- Closes the back of a drone's outer wing ahead of the aileron, and carries the aileron's hinges.
- Datum: the hinge line at the control horn; x along the line, y aft.
- Four nylon hinge points, 3 mm across, with shanks reaching 12 mm ahead of the hinge line, at x 25, 210, 395 and 575.
- The skins are cut away for the aileron from x -22 to 602, back from y -0.6. Ahead of that cut they rest on this part.
- Room between the skins, less glue: 4.68 mm each side of the middle at the hinge line, growing by 0.1275 mm per mm forward.
- The aileron brings 9 N, shared by the hinges.
- Damp air; the inside of the wing is unpainted.
- Needed: 240 a year.

Four hinges have to stay in one line over 550 mm, under only 9 N. That asks for a straight, light strip that takes glue well, and spruce with its grain lengthwise suits. It is sawn and bevelled from stock, with no mould.

Bare spruce wouldn't stand the damp: it takes up water, swells across the grain and can rot, and the rear face is open to the aileron's gap. So the strip gets two thin coats of clear varnish on its front and rear faces and its ends before it is fitted. The bevelled faces are masked and the holes are drilled afterwards, so that both stay bare for the glue, which then seals them.

The section fills the wedge between the skins: 9.5 mm high at the rear face and 12.6 mm at the front, so both bevelled faces bond over their full width. It is 12 mm deep, which supports the hinge shanks along nearly their whole length.

The strip is 650 mm long, from x -35 to 615. That takes it 13 mm past each end of the cut-out and ties the weakened corners of the skins together. The rear face lies at y -0.6, flush with the skins' edge. Four 3.1 mm holes go right through and are drilled in one jig, since a hinge out of line would make the aileron bind.

CAD program (OpenSCAD, mm):

```openscad
// Rear spar.

$fn = 96;

BOND = 0.15;  // glue line
SKIN = 1.0;
FLAP_SLOPE = 0.1275;
HINGE_HALF = 5.83;
HINGE_FACE = -0.6;
AILERON = [-20, 600];
AILERON_HINGES = [25, 210, 395, 575];
REAR_SPAR_W = 12;
REAR_SPAR_LAP = 15;
HINGE_D = 3;

REAR_SPAR = [AILERON[0] - REAR_SPAR_LAP, AILERON[1] + REAR_SPAR_LAP];
REAR_SPAR_BACK = HINGE_FACE - REAR_SPAR_W;

function half_height(y) = HINGE_HALF - SKIN - BOND - FLAP_SLOPE * y;

module rear_spar_section() {
    polygon([
        [HINGE_FACE, half_height(HINGE_FACE)],
        [REAR_SPAR_BACK, half_height(REAR_SPAR_BACK)],
        [REAR_SPAR_BACK, -half_height(REAR_SPAR_BACK)],
        [HINGE_FACE, -half_height(HINGE_FACE)]
    ]);
}

// clear varnish on the front, the rear and the ends is left out; the bevelled faces and the holes stay bare for the glue
difference() {
    translate([REAR_SPAR[0], 0, 0])
        rotate([90, 0, 90])
            linear_extrude(REAR_SPAR[1] - REAR_SPAR[0])
                rear_spar_section();

    for (x = AILERON_HINGES)
        translate([x, 0, 0])
            rotate([90, 0, 0])
                cylinder(d = HINGE_D + 0.1, h = 20);
}
```
